Design the underside of a laboratory instrument's screen head, under which a wet cassette 150 wide, its top at z 100, slides in (x from the rear face, y from the centreline, z from the bench). It stands on a deck at z 92.5 and meets a rear cover at x 10, both with lips 2 long, 1.7 inside the outer face; two steel legs at x 16.5 hold it with M3 screws at y ±55, z 100, through 4.2 holes; and it carries a hood 160 wide, ending at x 120, along a seam that falls 20° forward from z 146.8 at x 22, with M3 screws from below at y ±67.5 (x 54, z 136.2; x 102, z 118.7). A hand leaning on the head presses it back against each leg with up to 120 N, it is wiped with ethanol, and 2,000 are needed a year.

This is a visible, curved shell with laps on three sides, so it is moulded in PC-ABS V0, 3 mm thick. Its underside follows the 20° slope and is lowest near the front at about z 106, which leaves 6 mm over the cassette. A 12 mm radius joins it to the upright throat.

At the bottom the inner half of the wall is cut back, so the liner laps outside the deck's lip and drips run down past the joint. At the hood seam it does the opposite: its own lip rises 2 mm inside the hood.

The hood screws sit in deep wells that open downward. The wells bring the screw seats up to the hood's bosses, so 8 mm screws are long enough. Two bosses bear on the legs, with recesses for headed inserts that cannot pull into the 4.2 holes. Their holes run across the pull and need a slide from the rear.

The part in build123d (millimetres):

```python
"""Liner."""

from functools import cache
from math import cos, radians, tan
from build123d import *

LENGTH = 267
HALF = 80
WALL = 3
DRAFT = 1
FLANK_DRAFT = 0.75
WAIST = 42
DECK = 67
NECK = 92.5
NOSE_R = 25
INNER_R = 4.5
BACK_SEAM = 10
SEAM_R = 12
GAP = 0.2
THROAT, THROAT_R, ARCH_R = 30, 6, 12
HEAD_X, HEAD_Z, SLOPE = 22, 134, 20
CHIN = 5.5
CROWN = 26
BROW = 120
BROW_R = 20
RAIL_Y, RAIL_W, RAIL_TOP, RAIL_END, RAIL_NOSE_R = 43.5, 19, 72, 236, 6
BLOCK_X, BLOCK_TOP, BLOCK_LEAN = 44, 91, 0.2
FAR = 300  # beyond every shell
LAP, LIP_INSET, REBATE_INSET, LIP_START, NECK_LIP_START = 2, 1.7, 1.3, 26, 16  # lap joints at the seams
BOSS_D, WELL_D, WELL_BORE, INSERT_D, INSERT_L, CLEAR_D = 8, 11, 7, 4, 5, 3.4  # M3 screws in inserts
BOSS_Y = 67.5
LINER_WELL = 12
ROOT_R = 0.75
INSERT_HEAD_D, INSERT_HEAD_T = 5.5, 0.6  # behind the legs' wide holes the inserts have a head
CHASSIS_T = 2
LEG_X = 14.5
LEG_FACE = LEG_X + CHASSIS_T
STAY_Y, STAY_ZS = 55, (85, 100)
ON = (Align.CENTER, Align.CENTER, Align.MIN)
UP, DOWN, FORE, AFT, SIDES = (0, 0, 1), (0, 0, -1), (1, 0, 0), (-1, 0, 0), (-1, 1)
HEAD = Plane((HEAD_X, 0, HEAD_Z)).rotated((0, SLOPE, 0))  # u runs down the slope, n out of the screen


def lean(height, angle=DRAFT):
    return height * tan(radians(angle))


def on_head(x, n):
    """The side-view point at x of the sloping plane at level n of the head."""
    return x, HEAD_Z + n / cos(radians(SLOPE)) - lean(x - HEAD_X, SLOPE)


def on_seam(z, ahead=0):
    """The side-view point at z of the seam that the rear cover makes with deck and liner."""
    return BACK_SEAM + lean(abs(z - NECK)) + ahead, z


def head_point(u, y, n):
    return HEAD.from_local_coords((u, y, n))


def seats(way, points):
    """Places whose z axis points the given way: for a screw, from the joint face toward its head."""
    return [Location(p, (0, {UP: 0, DOWN: 180, FORE: 90, AFT: -90}[way], 0)) for p in points]


HOOD_SEATS = seats(DOWN, [(x, s * BOSS_Y, on_head(x, 13)[1]) for x in (54, 102) for s in SIDES])
STAY_SEATS = seats(AFT, [(LEG_FACE, s * STAY_Y, z) for z in STAY_ZS for s in SIDES])  # the legs splint the column across its seam
LINER_SIDE = [on_seam(NECK + GAP), (BROW + 40, NECK + GAP), on_head(BROW + 40, SEAM_R), (*on_head(BACK_SEAM + 1, SEAM_R), SEAM_R)]


def outline(corners):
    """A polygon; a corner with a third number is rounded to that radius."""
    with BuildSketch() as shape:
        Polygon(*dict.fromkeys(c[:2] for c in corners), align=None)
        for x, y, radius in (c for c in corners if len(c) == 3):
            fillet(shape.vertices().sort_by_distance((x, y))[0], radius)
    return shape.sketch


def across(corners, half=150, grow=0):
    """A side outline drawn out to both sides."""
    with BuildPart() as prism:
        with BuildSketch(Plane.XZ):
            add(outline(corners))
            if grow:
                offset(amount=grow, kind=Kind.INTERSECTION)
        extrude(amount=half, both=True)
    return prism.part


def skin(corners, seam, pull, inset, edge_r, nose_r=0, half=HALF):
    """A shell's solid form, inset from its outside: the flanks lean in from the seam, nose and edges are rounded."""
    with BuildPart() as form:
        add(across(corners, half + 5, -inset))
        for s in SIDES:
            flank = Plane(Vector(seam) + (0, s * (half - inset)), z_dir=Vector(pull) * lean(1, FLANK_DRAFT) + (0, s))
            split(bisect_by=flank, keep=Keep.BOTTOM)
        if nose_r:
            fillet(form.faces().sort_by(Axis.X)[-1].edges().filter_by(Axis.Y, reverse=True), nose_r - inset)
        if edge_r > inset:
            flats = form.faces().filter_by(GeomType.PLANE).sort_by(Axis.Y)
            fillet([f.edges().sort_by(Axis.X)[0] for f in (flats[0], flats[-1])], edge_r - inset)
    return form.part


@cache
def deck_form(inset):
    side = [(0, WAIST - 20, 8), (LENGTH + lean(20), WAIST - 20), (LENGTH - lean(DECK - WAIST), DECK),
            (THROAT + lean(NECK - DECK), DECK, THROAT_R), (THROAT - lean(20), NECK + 20, 8), (0, NECK + 20, 8)]
    rail = [(THROAT - 15, DECK - 10, 4), (RAIL_END + 5, DECK - 10), (RAIL_END, RAIL_TOP), (BLOCK_X, RAIL_TOP, 1),
            (BLOCK_X - BLOCK_LEAN, BLOCK_TOP, 1.5), (THROAT - 15, BLOCK_TOP, 4)]
    with BuildPart() as form:
        add(skin(side, (0, 0, WAIST), UP, inset, INNER_R, NOSE_R))
        with GridLocations(0, 2 * RAIL_Y, 1, 2):
            add(skin(rail, (0, 0, DECK), UP, inset, 1, RAIL_NOSE_R, RAIL_W / 2))
        if not inset:
            fillet(form.edges(Select.NEW), 1.2)
    return form.part


@cache
def liner_form(inset):
    top = on_head(0, CROWN)[1]
    side = [(0, NECK - 20, 8), (THROAT - lean(20), NECK - 20, 8), (*on_head(THROAT + 0.8, CHIN), ARCH_R),
            on_head(BROW - lean(7), CHIN), on_head(BROW + lean(15), CROWN), (0, top, 8)]
    return skin(side, head_point(0, 0, SEAM_R), -HEAD.z_dir, inset, INNER_R, BROW_R)


def behind_seam(ahead, low=0, high=FAR):
    return across([(-10, low), on_seam(low, ahead), on_seam(NECK, ahead), on_seam(high, ahead), (-10, high)])


def neck_band(start):
    return across([(start, NECK - 1), (THROAT, NECK - 1), (THROAT, NECK + LAP), (start, NECK + LAP)])


def shell(form, zone, lip=None, rebate=None):
    """The wall of a form within its zone; its inner half runs on as a lip, or is cut back as a rebate."""
    with BuildPart() as wall:
        add(form(0) & zone)
        if lip:
            add(form(LIP_INSET) & lip)
        add(form(WALL), mode=Mode.SUBTRACT)
        if rebate:
            add(form(REBATE_INSET) & rebate, mode=Mode.SUBTRACT)
    return wall.part


def boss(length, d=BOSS_D):
    """A drafted post behind a joint face."""
    return Solid.make_cone(d / 2, d / 2 + lean(length), length, -Plane.XY)


def well(length):
    """A drafted post on the screw's side of a joint face."""
    return Solid.make_cone(WELL_D / 2, WELL_D / 2 + lean(length), length)


def well_bore(length):
    with BuildPart() as bore:
        Cylinder(CLEAR_D / 2, WALL, align=ON)
        with Locations((0, 0, WALL)):
            Cone(WELL_BORE / 2, WELL_BORE / 2 + lean(length), length, align=ON)
    return bore.part


def insert_hole(depth=INSERT_L + 1):
    return Solid.make_cone(INSERT_D / 2 + 0.01, INSERT_D / 2 + 0.01 - lean(depth, 0.6), depth, -Plane.XY)


def stay_hole():
    """An insert's hole, cored down to the throat wall, with a recess for its head."""
    return insert_hole(11) + Solid.make_cylinder(INSERT_HEAD_D / 2 + 0.05, INSERT_HEAD_T, -Plane.XY)


with BuildPart() as liner:
    with Locations(HOOD_SEATS):
        add(well(LINER_WELL))
    with Locations(STAY_SEATS[2:]):
        add(boss(12))
    add(liner_form(2), mode=Mode.INTERSECT)
    lip = across([on_seam(NECK), (BROW + 10, NECK), on_head(BROW + 10, SEAM_R + LAP), on_head(LIP_START + 4, SEAM_R + LAP)])
    add(shell(liner_form, across(LINER_SIDE), lip, behind_seam(LAP + 2 * GAP)))
    fillet(liner.edges(Select.NEW), ROOT_R)
    with Locations(HOOD_SEATS):
        add(well_bore(LINER_WELL), mode=Mode.SUBTRACT)
    with Locations(STAY_SEATS[2:]):
        add(stay_hole(), mode=Mode.SUBTRACT)
    add(deck_form(REBATE_INSET) & neck_band(NECK_LIP_START - 2 * GAP), mode=Mode.SUBTRACT)

result = liner.part
```
